Behind this part are the digits of a small outdoor machine's display, seen through a 22 x 51 mm opening in a plastic deck 3.5 mm thick. It must close the opening against rain and a garden hose and end level with the deck's face, into which a seat up to 2 mm deep may be sunk, with up to 4 mm of room round the opening. The digits should be readable when lit and the board unseen when they are dark. Yearly need: 30,000.

A flat pane does the job, cut from smoked polycarbonate sheet. The smoke tint lets lit digits through and hides the board behind them, and polycarbonate survives a dropped tool.

The pane measures 27 x 56 mm. It overlaps the opening by 2.5 mm all round, and that land carries the adhesive which both holds and seals it. With corners of 5 mm radius the bond has no sharp point from which to start peeling.

At 1.5 mm it is stiff enough over a 22 mm span for a pressing finger, and it leaves 2 mm of the deck under the land. The shape has no holes or steps, so one cut finishes it.

The model, in FreeCAD:

```python
"""Window."""

import FreeCAD as App
import Part
from FreeCAD import Vector

WINDOW_LENGTH = 27
WINDOW_WIDTH = 56
WINDOW_THICK = 1.5


def make_window():
    window = Part.makeBox(WINDOW_LENGTH, WINDOW_WIDTH, WINDOW_THICK, Vector(-WINDOW_LENGTH / 2, -WINDOW_WIDTH / 2, 0))
    corners = [e for e in window.Edges if abs(e.CenterOfMass.z - WINDOW_THICK / 2) < 1e-6]
    return window.makeFillet(5, corners)


result = make_window()
Part.show(result)
```
